When the rover's lid is latched, a turning cam reaches 38 mm outward from the latch's axis and pulls up with up to 75 N on a catch under the shell's deck. The hatch's end edge lies 28 mm outward from that axis and is 480 mm long, the 4 mm nylon deck has M4 clearance holes 37 mm outward at ±70 and ±210 mm along the edge, and other parts start at ±242; the deck may shrink by 0.3% or grow by 1.4%, and it is too soft to carry the pull by itself. Forty catches are needed a year, for damp outdoor use.

The pull comes at the middle of a soft edge 480 mm long, so the catch should also be a beam. An angle of 2 mm aluminium 5052, 26 mm wide and 20 deep, runs the edge's full length. Taken as a beam on its ends, it sags 75 x 480³ / (48 x 70,000 x 3,100) = 0.8 mm, at about 43 MPa.

It starts 26 mm from the latch's axis, 2 mm inside the hatch's edge, so the cam has 12 mm of metal to bear on. The deep leg hangs from the outer side, beyond the cam's reach.

Nylon and aluminium change length differently. The screw holes are therefore slots, 4.5 mm wide, with 3.6 mm of travel at the outer screws and 1.2 at the inner ones. One laser cut and one fold make the piece.

The part in OpenSCAD (millimetres):

```openscad
// Keeper, drawn upside down: z = 0 is the face against the deck, and z points down.
//
// x runs along the hatch's edge and y outward; y = 0 is 26 mm from the latch's axis.

$fn = 96;

CLEAR_4 = 4.5;
THIN_SHEET = 2;
BEND_RADIUS = 2;
SHELL_SHRINKS = 0.003;
SHELL_GROWS = 0.014;
KEEPER_LENGTH = 480;
KEEPER_SIZE = [26, 20];
KEEPER_SCREWS = [for (x = [-210, -70, 70, 210]) [x, 11]];

eps = 0.01;

// The area from start to end, with its lower right corner rounded.
module bend(start, end, radius) {
    hull() {
        polygon([start, end, [start[0], end[1]]]);
        translate([end[0] - radius, start[1] + radius]) circle(radius);
    }
}

// The section of a sheet that is bent along x.
module folded(size, thickness) {
    difference() {
        bend([0, 0], size, BEND_RADIUS + thickness);
        bend([-eps, thickness], [size[0] - thickness, size[1] + eps], BEND_RADIUS);
    }
}

module slot(separation, diameter) {
    hull()
        for (side = [-1, 1])
            translate([side * separation / 2, 0]) circle(d = diameter);
}

difference() {
    rotate([90, 0, 90])
        linear_extrude(KEEPER_LENGTH, center = true)
            folded(KEEPER_SIZE, THIN_SHEET);

    for (screw = KEEPER_SCREWS)
        translate([screw[0] * (1 + (SHELL_GROWS - SHELL_SHRINKS) / 2), screw[1], -eps])
            linear_extrude(THIN_SHEET + 2 * eps)
                slot((SHELL_GROWS + SHELL_SHRINKS) * abs(screw[0]), CLEAR_4);  // the shell may swell along it
}
```
